Each end of a contactor's coil leaves the sealed housing through one of these. From the roof's inner face as zero, the plastic is 3 mm thick with a 5 mm hole; a 4.5 x 1 mm O-ring seals on the part between 1.4 and 3 mm, in a 6.3 mm recess. Under the roof, the housing has a socket for the part, 7.8 mm square with 1.3 mm corners, which reaches 3 mm down from zero. Above the roof follow a 1 mm washer, a 0.8 mm blade terminal, a 1.2 mm lock washer and a 3.2 mm #10-32 UNF nut, tightened to 1.7 N m. Below, a plastic tower 7.2 mm across, its top 5.5 mm under zero, holds the lower end in a 3.47 mm hole 5.5 mm deep, and 0.3 mm copper wire carrying 1 A is soldered on above the tower. In assembly, a plate with 8 mm square notches, corner radius 1.2 mm, passes over the part from above. 400,000 are made a year.

The current is only 1 A, so C10C steel will do; tin plating lets the wire be soldered. The stud is cold headed, with thread and knurl rolled.

The collar is 7.6 mm square with 1.2 mm corners, which passes the notches with 0.2 mm to spare on each side. Its flats let the housing take the spanner's torque. The nut pulls 1,700 / (0.2 × 4.83) = 1.76 kN, or 48 MPa on the plastic, so the torque must not be exceeded.

The first 3 mm of shank is left plain for the O-ring. It is 4.83 mm thick in a 6.3 mm recess, which squeezes the 1 mm cord by about 26%. Below the 2.5 mm collar, the 3.5 mm tail is 8 mm long: 3 mm for the wire and 5 mm pressed into the tower.

CAD program (CadQuery, mm):

```python
"""Coil stud. The knurled end of the tail is pressed into the bobbin; the wire is wrapped and soldered between tower and head."""

import cadquery as cq

coil_d = 4.83
coil_l = 15
coil_head_w = 7.6
coil_head_h = 2.5
coil_head_r = 1.2
tail_d = 3.5
tail_l = 8
coil_tip = 0.5
lead_in = 0.4

stud = (
    cq.Workplane("XY")
    .rect(coil_head_w, coil_head_w)
    .extrude(-coil_head_h)
    .edges("|Z")
    .fillet(coil_head_r)
    .faces("<Z")
    .workplane()
    .circle(tail_d / 2)
    .extrude(tail_l)
    .faces(">Z")
    .workplane()
    .circle(coil_d / 2)
    .extrude(coil_l)
    .faces(">Z")
    .edges()
    .chamfer(coil_tip)
    .faces("<Z")
    .edges()
    .chamfer(lead_in)
)

result = stud
```
